A cutting head's belt drive needs its intermediate shaft. One design must serve both ends of the gantry. Axial positions in mm, from the inner face of the front bearing, plus being rearward.

- Two F608 bearings, 8 x 22 x 7, pressed on, at -7 to 0 and 53 to 60. They must also locate the shaft endways.
- Belt pulley, bore 10, with an M4 set screw at 5 on one end of the gantry and at 48 on the other.
- Reducer wheel, bore 8, middle at 81.5, set screw at 94, hub ending at 97.5.
- Between rear bearing and wheel it passes through a 12 mm hole.
- Torque 2.9 N m, reversing. Belt pull: 400 N on the pulley, 200 N on the wheel. 333 rpm.
- Yearly quantity 400.

The overhung wheel sets the material. Its 200 N acts 25 mm beyond the rear bearing's middle, so the 8 mm neck sees 200 x 25 / 50.3 = 99 MPa of bending at every turn, beside a sharp step. 42CrMo4 gives that neck a good fatigue margin without a bigger bearing.

Between the bearings the shaft is 10 mm thick and 53 mm long. Its two shoulders bear on the inner rings and fix it endways, with no circlips. The journals are 0.008 mm over 8 mm for the press fit.

Two flats on the thick part, from 1.5 to 12.5 and from 40.5 to 51.5, suit either pulley position, so left and right are the same piece. A third, from 87.5 to 98.5, takes the wheel's screw. All are 0.5 mm deep. Overall length is 108.5 mm. It is turned, milled for the flats and zinc plated, with the journals masked: 5 µm of zinc would add 0.010 mm to their diameter and more than double the press fit. The rest is turned 0.010 mm smaller before plating, so that pulley and wheel still slide on.

The model, in build123d:

```python
"""Jack shaft, along z, which points rearward. The brief's datum, the inner face of the front bearing, lies at z = 61.5."""

from build123d import *

UP = (Align.CENTER, Align.CENTER, Align.MIN)
LEAD_IN = 0.5
BLOCK_H = 28
PLATE_T = 8
CARRIAGE_Y = 24
GIRDER_Y = CARRIAGE_Y + PLATE_T + BLOCK_H
GIRDER_W = 56
GIRDER_BACK = GIRDER_Y + GIRDER_W
X_SHAFT_D = 8
X_PULLEY_BORE = 10
BELT_PLANE = 15
FLAT = 0.5
SMALL_BEARING = (8, 22, 7)
SHAFT_PRESS = 0.008
BEARING_FLANGE = (25, 1.5)  # of the F608
CHEEK_T = 12
DRIVE_PLATE_Y = GIRDER_BACK + CHEEK_T


def box(x0, x1, y0, y1, z0, z1, mode=Mode.ADD):
    with Locations(((x0 + x1) / 2, (y0 + y1) / 2, (z0 + z1) / 2)):
        Box(abs(x1 - x0), abs(y1 - y0), abs(z1 - z0), mode=mode)


def rod(d, z0, z1, at=(0, 0), mode=Mode.ADD):
    with Locations((*at, min(z0, z1))):
        Cylinder(d / 2, abs(z1 - z0), align=UP, mode=mode)


def shaft(d, start, end, flats, journals=()):
    """Along z, with journals for its bearings, and flats toward +x for set screws."""
    with BuildPart() as piece:
        rod(d, start, end)
        chamfer(piece.edges().filter_by(GeomType.CIRCLE), LEAD_IN)
        for span in journals:
            rod(d + SHAFT_PRESS, *span)
        for span in flats:
            box(d / 2 - FLAT, d, -d, d, *span, Mode.SUBTRACT)
    return piece.part


JACK_BODY = (GIRDER_Y + BEARING_FLANGE[1], GIRDER_BACK - BEARING_FLANGE[1])  # between the bearings
JACK_JOURNALS = [(JACK_BODY[0] - SMALL_BEARING[2], JACK_BODY[0]), (JACK_BODY[1], JACK_BODY[1] + SMALL_BEARING[2])]
JACK_SHAFT = (JACK_JOURNALS[0][0] - 1, DRIVE_PLATE_Y + BELT_PLANE + 19)
JACK_FLATS, JACK_BODY_FLATS = [(149, 160)], [(63, 74), (102, 113)]

with BuildPart() as piece:
    add(shaft(X_SHAFT_D, *JACK_SHAFT, JACK_FLATS, JACK_JOURNALS))
    rod(X_PULLEY_BORE, *JACK_BODY)
    for span in JACK_BODY_FLATS:
        box(X_PULLEY_BORE / 2 - FLAT, X_PULLEY_BORE, -X_PULLEY_BORE, X_PULLEY_BORE, *span, Mode.SUBTRACT)

result = piece.part
```
